A gas valve box rides on a robot's elbow, and this cradle carries it in every position of the arm. Take the centre of the box's underside as datum. The elbow offers four M6 bosses, at x = 67 and 107 mm and y = 25 and -70 mm. The box is 260 mm long in x and 230 mm in y, with lower edges rounded to 4 mm. It has M5 nuts in its walls 148 mm up: in the middle of both end walls, at x = ±105 mm in the +y wall and at x = 105 mm in the -y wall. A valve block inside is screwed down with M5 at x = -15, y = ±68 mm, and the cradle must take those screws. The box's floor, 1.5 mm thick, has clearance holes for them and for the four M6 screws to the bosses, whose heads lie inside the box. Box and contents weigh about 5.5 kg and see up to 3 g. The need is 150 a year, in metal dust.

The box hangs out behind its bosses, so the floor works as a short cantilever. At 3 g the load is about 160 N, with its centre 67 mm behind the nearer pair of holes and some 80 mm above them. In the worst direction that is a lever of 104 mm, or 17 N m. Across 210 mm of 4 mm plate, less the two holes, it gives about 32 MPa, which mild steel S235 carries with ease.

Five straps, each 26 mm wide, rise from the floor to the nuts in the box's walls and hold it when the arm turns over. They are bent up from the same laser-cut blank, so nothing is welded. Their inside radius is 4 mm, and the box's rounded edges bed into it. The floor, 246 x 210 mm, stops short of the bend lines, so each strap bends freely. The strap holes lie 14 mm below the tips.

Two 6.4 mm holes take clinch nuts for the valve block. Powder coating keeps rust off.

The model, in OpenSCAD:

```openscad
// Box cradle. The centre of the box's underside is at (0, 0, 242) here; BOX_AT is the place of this origin on the elbow.

$fn = 96;

CLEAR_5 = 5.5;
CLEAR_6 = 6.6;
GEARBOX_Y = [-88, 73];
CRADLE_Z = 238;
CRADLE_THICK = 4;
STRAP = 26;
STRAP_HIGH = 166;
STRAP_HOLE = 14;
CRADLE_SPAN = 95;  // its bosses stand on the gearbox's thick corners
BOX_AT = [-35, 15];  // cradle and box are drawn about BOX_AT
BOX_X = 260;
BOX_Y = 230;
VALVE_SCREWS = 136;  // screws apart

CRADLE_SPOTS = [for (x = [32, 72], j = [-1, 1]) [x, (GEARBOX_Y[0] + GEARBOX_Y[1]) / 2 + j * CRADLE_SPAN / 2]];
VALVE_SPOTS = [for (j = [-1, 1]) [-15, j * VALVE_SCREWS / 2]];
STRAPS = [[0, 0], [180, 0], [90, -105], [90, 105], [270, 105]];  // the side of the box, as a turn from +X, and the place along it

CRADLE_FLOOR = [246, 210];
CLINCH_HOLE = 6.4;
CRADLE_HOLES = [
    for (p = CRADLE_SPOTS) [p - BOX_AT, CLEAR_6],
    for (p = VALVE_SPOTS) [p, CLINCH_HOLE]
];

function along_y(turn) = turn % 180 == 0;
function box_half(turn) = (along_y(turn) ? BOX_X : BOX_Y) / 2;

function arc(centre, r, from, to, steps = 24) =
    [for (i = [0:steps]) let (a = from + (to - from) * i / steps) centre + r * [cos(a), sin(a)]];

// Puts a piece drawn towards +X on its side of the box.
module at_side(turn, place)
    translate(along_y(turn) ? [0, place, 0] : [place, 0, 0])
        rotate(turn)
            children();

// A leg of sheet that runs out along +X from start, and bends up from the face z0 to end at z1; its outside stands at out.
module bent_leg(wide, start, out, z0, z1, thick, radius) {
    bend = [out - thick - radius, z0 + thick + radius];
    rotate([90, 0, 0])
        linear_extrude(wide, center = true)
            polygon(concat(
                [[start, z0]],
                arc(bend, radius + thick, -90, 0),
                [[out, z1], [out - thick, z1]],
                arc(bend, radius, 0, -90),
                [[start, z0 + thick]]
            ));
}

module box_cradle()
    difference() {
        union() {
            translate([-CRADLE_FLOOR[0] / 2, -CRADLE_FLOOR[1] / 2, CRADLE_Z])
                cube([CRADLE_FLOOR[0], CRADLE_FLOOR[1], CRADLE_THICK]);
            for (s = STRAPS)
                at_side(s[0], s[1])
                    bent_leg(STRAP, 60, box_half(s[0]) + CRADLE_THICK, CRADLE_Z, CRADLE_Z + STRAP_HIGH, CRADLE_THICK, CRADLE_THICK);
        }
        for (h = CRADLE_HOLES)
            translate([h[0][0], h[0][1], CRADLE_Z - 1])
                cylinder(d = h[1], h = CRADLE_THICK + 2);
        for (s = STRAPS)
            at_side(s[0], s[1])
                translate([box_half(s[0]) - 1, 0, CRADLE_Z + STRAP_HIGH - STRAP_HOLE])
                    rotate([0, 90, 0])
                        cylinder(d = CLEAR_5, h = CRADLE_THICK + 2);
    }

box_cradle();
```
